Water jets must not get past a thin steel cover on a robot's cast base. This part seals the joint.

- The cover is 390 × 140 mm, 3 mm thick.
- The opening behind it is 346 × 98 mm, on the same centre.
- Eight M6 screws hold the cover, at ±62 and ±184 mm along and ±60 mm up and down.
- Round each screw a steel sleeve, 10 mm outside and 4 mm long, stops the cover 4 mm from the base.
- The cover is taken off now and then for service, and the seal should recover.
- 600 are needed each year.

The sleeves fix the gap at 4 mm, so the free choice is how much to squeeze. I take closed-cell foam 6 mm thick. It is pressed by a third, enough to follow a thin cover between its screws, and it springs back when the cover comes off. Tightening the screws harder cannot crush it.

The outline matches the cover and the window matches the opening, which leaves a frame 21 to 22 mm wide. Eight 10 mm holes fit round the sleeves and hold them in place during assembly. At least 5 mm of foam remains outside each hole and 6 mm inside it, so the seal runs on past the screws.

It is cut in one piece on a steel-rule die, with no joints at the corners to leak.

CAD program (CadQuery, mm):

```python
"""Plate gasket."""

import cadquery as cq

GASKET, GASKET_SPACER = 6, (6.4, 10, 4)  # foam, squeezed by a third down to the spacers in its screw holes
PANEL = (390, 140, 8)
PANEL_SCREWS = [(u, v) for u in (-184, -62, 62, 184) for v in (-60, 60)]

window = (
    cq.Workplane("XY")
    .rect(PANEL[0] - 44, PANEL[1] - 42)
    .extrude(GASKET)
    .edges("|Z")
    .fillet(10)
)

result = (
    cq.Workplane("XY")
    .rect(PANEL[0], PANEL[1])
    .extrude(GASKET)
    .edges("|Z")
    .fillet(PANEL[2])
    .cut(window)
    .cut(cq.Workplane("XY").pushPoints(PANEL_SCREWS).circle(GASKET_SPACER[1] / 2).extrude(GASKET))
)
```
